Design the housing in which air from a tissue processor's wet compartment rises through two filters and goes back to a fan. The air carries formalin and xylene vapour, and electrical units stand around the housing. Datum: x from its middle plane, y rearward from the cabinet's inner front panel, z from the housing's lower edge.

- Front panel at y = 0: screws of 4.2 mm at x = ±137, z = 25 and 110.
- Cabinet back at y = 512.5: the same screws at x = ±137, z = 70; a 92 mm square fan on it, centred at x = 0, z = 70.
- Filters 239 mm wide and 45 mm high, 1.3 kg each, undersides at z = 10 and 63, on 1.5 mm angles along both sides.
- An air box 249 mm wide, with 1.5 mm walls, joins from below at z = 0. It reaches from y = 0 to 246.
- A separate floor, 246 mm wide, is welded between the walls at z = 0, from y = 240 to the back. Its upstand, up to z = 108, is the filters' back stop and keeps air from passing behind them.
- A rib under the worktop, 20 x 220 mm, stands on top at z = 140.
- Room: x = -192 to 175. On the front panel a neighbour's flange takes up x = -192 to -164, and on the back the cabinet side's flange begins at x = 147.
- Yearly need: 400.

One folded sheet makes roof and both walls, so vapour meets no seam along the top. It is 1.5 mm stainless steel 304, which bears formalin vapour and can be welded to the air box and the filter angles with no coating to burn off.

The walls are 246 mm apart inside and 249 mm outside, so their lower edges meet the air box wall to wall. With a 1.5 mm angle on each side, a 239 mm filter keeps 2 mm of play per side. The roof's upper face is at 140 mm, where the worktop's rib stands.

At both ends the walls turn outward in flanges that reach 21 mm from the wall's inner face. They lie flat on front panel and back, leave the bore clear for filters and fan, and have 3.3 mm holes in which the tapping screws cut their thread. The flanges stop 12 mm below the roof's upper face, so that the two sets of bends do not run into each other.

The model, in CadQuery:

```python
"""Duct. Air rises through both filters and leaves by the fan.

Drawn in the cabinet's coordinates: the brief's datum is at x = 178, y = 26, z = 940.
"""

import cadquery as cq

DEPTH = 540
T = 1.5
RELIEF = 1
PILOT = 3.3
FRONT, BACK = 23, DEPTH - T                     # the front panel's rear face is at FRONT + 2 * T, the back's inner face at BACK
DUCT_X, DUCT_HALF, DUCT_LOW, DUCT_HIGH, FAN_Z = 178, 123, 940, 1080, 1010
FLANGE = 21


def block(x0, x1, y0, y1, z0, z1):
    return cq.Workplane(origin=(x0, y0, z0)).box(x1 - x0, y1 - y0, z1 - z0, centered=False)


x, y0, eaves = DUCT_HALF + T, FRONT + 2 * T, DUCT_HIGH - 11
wall, tip = DUCT_X + DUCT_HALF, DUCT_X + DUCT_HALF + FLANGE

# Roof, with its sides bent down to the eaves
roof = (
    block(DUCT_X - x, DUCT_X + x, y0, BACK, eaves, DUCT_HIGH)
    .edges("|Y and >Z").fillet(2 * T)
    .cut(
        block(DUCT_X - DUCT_HALF, DUCT_X + DUCT_HALF, y0, BACK, eaves, DUCT_HIGH - T)
        .edges("|Y and >Z").fillet(T)
    )
)

# Side wall, with flanges bent outwards at the front and back
side = (
    block(wall, tip, y0, BACK, DUCT_LOW, eaves - RELIEF)
    .edges("|Z and <X").fillet(2 * T)
    .cut(
        block(wall + T, tip + T, y0 + T, BACK - T, DUCT_LOW, eaves - RELIEF)
        .edges("|Z and <X").fillet(T)
    )
    .union(block(wall, wall + T, y0 + 4, BACK - 4, eaves - RELIEF, eaves))
)

# Pilot holes for the panel screws and the back screws
panel_holes = (
    cq.Workplane("XZ", origin=(DUCT_X + 137, FRONT + T, 0))
    .pushPoints([(0, 965), (0, 1050)])
    .circle(PILOT / 2)
    .extrude(-12)
)
back_hole = (
    cq.Workplane("XZ", origin=(DUCT_X + 137, DEPTH, FAN_Z))
    .circle(PILOT / 2)
    .extrude(12)
)
side = side.cut(panel_holes).cut(back_hole)

result = roof.union(side).union(side.mirror("YZ", (DUCT_X, 0, 0)))
```
